- Turns a small plastic rocker back behind a fuse's grip lug after each release.
- Datum: the 3 mm rivet that fixes the spring to the rocker, at the floor of a seat 16.2 mm wide and 0.5 mm deep. The seat ends 5.5 mm forward of the rivet.
- The rocker turns 5° about an axis 3 mm forward of the rivet and 5 mm above the seat's floor.
- The spring pushes up against a fixed cross bar, 31 to 34.4 mm forward, underside 4.5 mm above the seat's floor.
- Just past the bar, 34.5 mm forward, stands the upright back of a steel holder for the grip lug; the spring must end short of it.
- The user presses the rocker 58 mm from its axis; 4 to 10 N there feels right.
- Room between two hangers beside it: 20.4 mm.
- The fuse's indicator lies below, 12.5 to 24.5 mm forward on the centre line, and must stay visible.
- Indoor air up to 55 °C; 60,000 a year.

A light force over a short stroke suits a flat leaf. Hard 301 stainless strip, 0.5 x 16 mm, needs neither hardening nor plating and fills the seat, whose sides keep it straight on its single rivet.

From the seat the leaf climbs 4 mm to a flat end under the cross bar. About 26 mm of it is free to bend. A window 6 x 12 mm shows the fuse's indicator and leaves 5 mm of strip on each side. With that window the leaf gives about 4.4 N/mm.

Pressing the rocker through 5° moves the leaf about 2.5 mm against the bar, some 29 mm from the axis. That adds 11 N at the leaf and 5.5 N at the finger. The leaf is bent further up in the die than it sits, and this preload gives the first few newtons.

The bends have a 2 mm inside radius, four times the thickness, so that hard strip does not crack.

CAD program (CadQuery, mm):

```python
"""Latch spring, drawn as it sits under the cross bar, not as it leaves the die.

The brief's datum, the rivet at the seat's floor, is at x = 0, y = -9.5, z = 121; forward is +y and up is +z.
"""

import math

import cadquery as cq

HOLDER_Y = {1: 25, -1: -42.5}  # backs of the two lug holders; the leaf ends 1.2 short of the first
CROSS_BAR_Z = 125.5
LATCH_Z = 119.5
LATCH_T = 4
LATCH_SEAT = (-14.5, -4)
LEAF_T, LEAF_R, LEAF_W, LEAF_RIVET_Y, LEAF_HOLE = 0.5, 2, 16, -9.5, 3.1
LEAF_Z, LEAF_WINDOW = LATCH_Z + LATCH_T / 2 - LEAF_T, ((-3, 3), (3, 15))
LEAF_LINE = [(LATCH_SEAT[0], LEAF_Z + LEAF_T / 2), (LATCH_SEAT[1] + 1.5, LEAF_Z + LEAF_T / 2), (18, CROSS_BAR_Z - LEAF_T / 2), (HOLDER_Y[1] - 1.2, CROSS_BAR_Z - LEAF_T / 2)]

# The leaf's two skins, mitred at the bends
start, low, high, end = LEAF_LINE
slope = math.atan2(high[1] - low[1], high[0] - low[0])
half = LEAF_T / 2
mitre = half * math.tan(slope / 2)
shifts = (0, mitre, mitre, 0)
top = [(y - s, z + half) for (y, z), s in zip(LEAF_LINE, shifts)]
bottom = [(y + s, z - half) for (y, z), s in zip(LEAF_LINE, shifts)]


def bend(point):
    """Selects the edge across the leaf at this point of its section."""
    return cq.selectors.NearestToPointSelector((0, *point))


leaf = (
    cq.Workplane("YZ")
    .polyline(bottom + top[::-1])
    .close()
    .extrude(LEAF_W / 2, both=True)
)
leaf = leaf.edges(bend(top[1]) + bend(bottom[2])).fillet(LEAF_R)
leaf = leaf.edges(bend(bottom[1]) + bend(top[2])).fillet(LEAF_R + LEAF_T)

(x0, x1), (y0, y1) = LEAF_WINDOW
openings = (
    cq.Workplane("XY", origin=(0, 0, LEAF_Z))
    .moveTo((x0 + x1) / 2, (y0 + y1) / 2)
    .rect(x1 - x0, y1 - y0)  # the fuse's indicator shows through
    .moveTo(0, LEAF_RIVET_Y)
    .circle(LEAF_HOLE / 2)
    .extrude(CROSS_BAR_Z - LEAF_Z)
)

result = leaf.cut(openings)
```
